- Spindle of a drone's outrunner motor. It carries the rotor's lift and tilting loads; the drive torque goes from rotor to propeller without passing through it.
- Datum: lower face of the lower bearing, z up, in mm.
- Bearings: 12 mm bore, at z = 0 to 8 and 16 to 24, both fitted from below. A 12 x 1 circlip under the lower one passes the lift to its inner ring.
- Rotor hub: bore 12.00, from z = 24 to 40.5, pressed on from above, with an M5 x 10 screw and a 1.2 washer on top.
- A plate lies below at z = -4.
- Lift 245 N at peak; 4,200 rpm.
- Spray drift and fertiliser; the surface can't be recoated in service.
- 2,400 a year.

The shaft must run true in two bearings and hold a hub by press fit, and it lives in spray. Stainless 303 turns cleanly and needs no coating.

I keep it at 12 mm from end to end, with no neck where bending could start a crack. Up to the top of the upper bearing it is 12.006 mm, a light press in the rings. Above that it grows to 12.03 mm for the hub. The bearings come on from below, so they never cross the tighter seat. Both seats are turned in one chucking, which keeps them in line.

The groove for the circlip is 11.5 mm across and 1.1 mm wide, and ends level with the bearing's face. The shaft stops at z = -3.2, clear of the plate, and at 40.5 on top, flush with the hub. An M5 thread there, 10 mm deep, takes the retaining screw. Chamfered ends help the pressing.

The model, in FreeCAD:

```python
"""Motor shaft, z up. The brief's z = 0, the lower face of the lower bearing, is z = 50 here."""

import math
import FreeCAD as App
import Part
from FreeCAD import Vector

Z = Vector(0, 0, 1)
PITCH = {3: 0.5, 4: 0.7, 5: 0.8, 6: 1.0}  # ISO 261 coarse threads


def tan(angle):
    return math.tan(math.radians(angle))


TOWER_TOP = 74
BEARING_BORE = 12
BEARING_W = 8
BEARING_Z = (50, TOWER_TOP - BEARING_W)
PILOT_TOP = 90.5
SHAFT_Z, SHAFT_TOP, SHAFT_SEAT, SHAFT_PRESS, CLIP_D, CLIP_T = 46.8, PILOT_TOP, BEARING_BORE, 0.03, 11.5, 1  # the rotor hub is pressed on flush with the shaft's end; groove to DIN 471


def about_z(profile):
    """Half a section from points (radius, z)."""
    points = [Vector(r, 0, z) for r, z in profile]
    return Part.Face(Part.makePolygon(points + points[:1]))


def turned(profile):
    """A round piece about z from its half section."""
    return about_z(profile).revolve(Vector(0, 0, 0), Z, 360)


def tapped(top, size, length):
    """What drill and tap take away, going down from z = top."""
    lead = PITCH[size]
    r, deep = (size - lead) / 2, length + 3 * lead
    section = [(0, 0), (size / 2, 0), (size / 2, length), (r, length), (r, deep), (0, deep + r * tan(31))]
    return turned([(u, top - v) for u, v in section])


SHAFT_PROFILE = [(BEARING_BORE / 2 - 0.5, SHAFT_Z), (BEARING_BORE / 2 + 0.003, SHAFT_Z + 0.5), (BEARING_BORE / 2 + 0.003, TOWER_TOP), ((SHAFT_SEAT + SHAFT_PRESS) / 2, TOWER_TOP + 1),
                 ((SHAFT_SEAT + SHAFT_PRESS) / 2, SHAFT_TOP - 1), (SHAFT_SEAT / 2 - 0.4, SHAFT_TOP)]
CLIP_GROOVE = (BEARING_Z[0] - CLIP_T - 0.1, BEARING_Z[0])

shaft = turned([*SHAFT_PROFILE, (0, SHAFT_TOP), (0, SHAFT_Z)])
groove = turned([(CLIP_D / 2, CLIP_GROOVE[0]), (CLIP_D, CLIP_GROOVE[0]), (CLIP_D, CLIP_GROOVE[1]), (CLIP_D / 2, CLIP_GROOVE[1])])

result = shaft.cut(groove).cut(tapped(SHAFT_TOP, 5, 10))
Part.show(result)
```
